- One of three equal planets in the last stage of a valve actuator. It rolls between a sun and a ring gear and pushes the carrier round. Heights are from the carrier's top face.
- Sun: 18 teeth, module 1.25, 20° pressure angle, teeth from 0 to 22.5 mm.
- Ring: 54 internal teeth of the same module, from 0.5 to 17.5 mm.
- Pin: fixed in the carrier 22.5 mm from the sun's axis, 9.97 mm diameter, 17 mm high.
- A nylon face lies above at 18 mm.
- At 125 N m on the carrier, each pin takes 125 / (3 × 0.0225) = 1.85 kN, half from the sun and half from the ring, in either direction.
- Motion is slow: the carrier makes a quarter turn in 24 s. Grease must last for life.
- 9,000 a year.

The sun and ring leave room for (54 - 18) / 2 = 18 teeth, so the gear is 25 mm across its tips.

- **Width:** 17.5 mm of the 18 mm available, which uses the ring's whole face. Each mesh carries 0.93 kN, so the tooth root sees about 926 / (17 × 1.25 × 0.31) = 140 N/mm², with 0.31 as the form factor.
- **Bearing:** slow turning under load suits a plain bush. The 12 mm bore takes a pressed composite one, 10 x 12 x 15 mm, at 1,850 / (10 × 15) = 12 N/mm². That leaves 3.7 mm of steel under the tooth roots.
- **Material:** 42CrMo4, cut tempered and then nitrided. The teeth are loaded on both flanks, one by the sun and one by the ring, and need a hard skin over a tough core.
- **Making:** a plain disc with a through bore and no hub, so the hob can run out at both ends. The teeth are cut 0.1 mm thin for backlash.

The model, in build123d:

```python
"""Planet gear."""

from math import acos, cos, degrees, pi, radians, sin, tan
from build123d import *

def polar(r, angle, centre=(0, 0)):
    return centre[0] + r * cos(radians(angle)), centre[1] + r * sin(radians(angle))


PLANET_M = 1.25
PLANET_N = 18
PLANET_W = 17.5


def prism(face, plane, amount, taper=0, mode=Mode.ADD):
    """Extrudes the face from the plane; its walls lean in by the taper."""
    solids = extrude(plane * face, amount, mode=Mode.PRIVATE).solids()
    is_wall = lambda f: abs(f.normal_at().dot(plane.z_dir)) < 0.5
    return add([s.draft(s.faces().filter_by(is_wall), plane, taper * amount / abs(amount)) if taper else s for s in solids], mode=mode).solids()[0]


def teeth(module, count, backlash, tip=1, root=1.25):
    """Section of a 20 degree involute gear, with a tooth on +x."""
    r, pressure = module * count / 2, radians(20)
    base, low, high = r * cos(pressure), r - root * module, r + tip * module
    involute = lambda radius: tan(a := acos(min(base / radius, 1))) - a
    half = lambda radius: degrees(pi / 2 / count - backlash / 2 / r + involute(r) - involute(radius))
    flank = [max(base, low) + (high - max(base, low)) * (k / 4) ** 1.5 for k in range(5)]
    tooth = [Edge.make_spline([Vector(polar(f, way * half(f))) for f in flank]) for way in (-1, 1)]
    tooth += [Edge.make_line(polar(low, way * half(low)), polar(base, way * half(low))) for way in (-1, 1) if base > low]
    tooth += [Edge.make_circle(high, Plane.XY, -half(high), half(high)), Edge.make_circle(low, Plane.XY, half(low), 360 / count - half(low))]
    return Face(Wire.combine([edge.rotate(Axis.Z, 360 * k / count) for k in range(count) for edge in tooth], 1e-5)[0])


with BuildPart() as planet:
    prism(teeth(PLANET_M, PLANET_N, 0.1), Plane.XY, PLANET_W)
    Hole(6)

result = planet.part
```
